The front left corner column of a benchtop robot's housing stands on an M8 levelling foot and carries the roof, screwed down with M8, 484 mm above its lower end. Two inner faces at a right angle, 19 mm from its axis, meet a deck whose underside is 92.3 mm up; on each face a bracket takes M4 screws 60.3 and 77.3 mm up, 10 mm off the axis toward the corner between the faces. A 5 mm pane enters the rearward face 3.2 mm deep on the axis and needs 0.8 mm more to grow, a door track takes M3 screws on the other face, 11 mm forward of the axis, every 75 mm from 168 to 468 mm, two 1.2 mm dark strips face the outside flush, the load is 170 N when the robot rocks on two feet, and 200 are needed a year, alongside three more corner columns per robot of the same height, the rear pair holding panes in both faces.

The column needs the same grooves, screw port and faces over its whole height, so I extrude it in 6063-T6, saw it to 484 mm and anodise it. Four corners use 4 × 200 × 0.484 m = 387 m a year of one section, which is why this post also has a groove behind its door track.

A 6.8 mm bore runs through a 13 mm core. That is the tapping size for M8, so each end only needs a thread, 24 mm deep. Three 2 mm ribs tie the core to the outside.

The flat faces are 4 mm thick because they are threaded: M4 gets 4 / 0.7 = 5.7 turns. Four such screws share the 170 N, about 43 N each. The round side carries no threads and is 2 mm thick behind the strips.

The grooves are 5.4 mm wide for the 5 mm pane and 4 mm deep, which leaves its 0.8 mm of growth. Two recesses 1.2 mm deep, each spanning 88°, take the strips.

The model, in build123d:

```python
"""Left post."""

from build123d import *

UP = (0, 0, 1)
RIGHT = (1, 0, 0)
BACK = (0, 1, 0)
FRONT = (0, -1, 0)
SIDES = (-1, 1)
CUT = Mode.SUBTRACT
POST_X, POST_Y, POST_Z, POST_L, POST_R, POST_FLAT, POST_WALL = 272, 217, 30, 484, 25.5, 19, 4
GROOVE_W = 5.4
GROOVE_DEEP = 4
STRIP_T = 1.2
STRIP_ARC = 88
STRIP_TURNS = (135, 227)
INNER_X = POST_X - POST_FLAT
DECK_T = 12.7
DECK_Z = 135
UNDER = DECK_Z - DECK_T
ANGLE_IN = 10
ANGLE_HOLES = (15, 32)
TRACK_HOLES = range(198, 499, 75)
TRACK_OUT = 11


def at(points, way=UP, x=None):
    """Places at the points, with their z along way."""
    return [Location(Plane(p, x_dir=x, z_dir=way)) for p in points]


def on(frames, places):
    """Each of the places in each of the frames."""
    return [f * p for f in (frames if isinstance(frames, list) else [frames]) for p in places]


def lift(places, height):
    return on(places, [Pos(0, 0, height)])


CORNERS = [Pos(sx * POST_X, sy * POST_Y, POST_Z) * Rot(0, 0, 90 * k) for k, (sx, sy) in enumerate([(-1, -1), (1, -1), (1, 1), (-1, 1)])]
ANGLES = on(lift(CORNERS, UNDER - POST_Z), at([(ANGLE_IN, POST_FLAT, 0)], BACK, RIGHT) + at([(POST_FLAT, ANGLE_IN, 0)], RIGHT, FRONT))  # one on each flat of a post
ANGLE_POST = on(ANGLES, at([(0, d, 0) for d in ANGLE_HOLES], UP))
TRACK_POST = [at([(s * INNER_X, -POST_Y - TRACK_OUT, z) for z in TRACK_HOLES], (-s, 0, 0)) for s in SIDES]


def within(frame, places):
    """Places of the product, as seen from a piece's own origin."""
    return on(frame.inverse(), places)


def drill(places, d, depth):
    with Locations(*places):
        Cylinder(d / 2, depth, align=(Align.CENTER, Align.CENTER, Align.MAX), mode=CUT)


def post_outline():
    with BuildSketch() as outline:
        Circle(POST_R)
        with Locations((POST_FLAT, POST_FLAT)):
            RectangleRounded(60, 60, 6, align=Align.MAX, mode=Mode.INTERSECT)
    return outline.sketch


def strip_section(play):
    with BuildSketch() as section:
        Circle(POST_R)
        Circle(POST_R - STRIP_T, mode=CUT)
        Polygon((0, 0), *[Vector(60, 0).rotate(Axis.Z, a) for a in (play, STRIP_ARC - play)], align=None, mode=Mode.INTERSECT)
    return section.sketch


def post_section():
    with BuildSketch() as hollows:
        Circle(POST_R - STRIP_T - 2)
        with Locations((POST_FLAT - POST_WALL, POST_FLAT - POST_WALL)):
            Rectangle(60, 60, align=Align.MAX, mode=Mode.INTERSECT)
        Circle(6.5, mode=CUT)
        for turn in (0, 90, 225):
            Rectangle(30, 2, rotation=turn, align=(Align.MIN, Align.CENTER), mode=CUT)
        with PolarLocations(POST_FLAT, 2, 0, 180):
            Rectangle(2 * GROOVE_DEEP + 4, GROOVE_W + 4, mode=CUT)
        fillet(hollows.vertices(), 0.8)
    with BuildSketch() as section:
        add(post_outline())
        add(hollows.sketch, mode=CUT)
        Circle(3.4, mode=CUT)
        with PolarLocations(POST_FLAT, 2, 0, 180):
            Rectangle(2 * GROOVE_DEEP, GROOVE_W, mode=CUT)
        for turn in STRIP_TURNS:
            add(strip_section(0), rotation=turn, mode=CUT)
    return section.sketch


def post():
    extrude(post_section(), POST_L)
    drill([Pos(0, 0, POST_L), Rot(180, 0, 0)], 8, 24)
    drill(within(CORNERS[0], ANGLE_POST[:4]), 4, POST_WALL)


with BuildPart() as part:
    post()
    drill(within(CORNERS[0], TRACK_POST[0]), 3, POST_WALL)

result = part.part
```
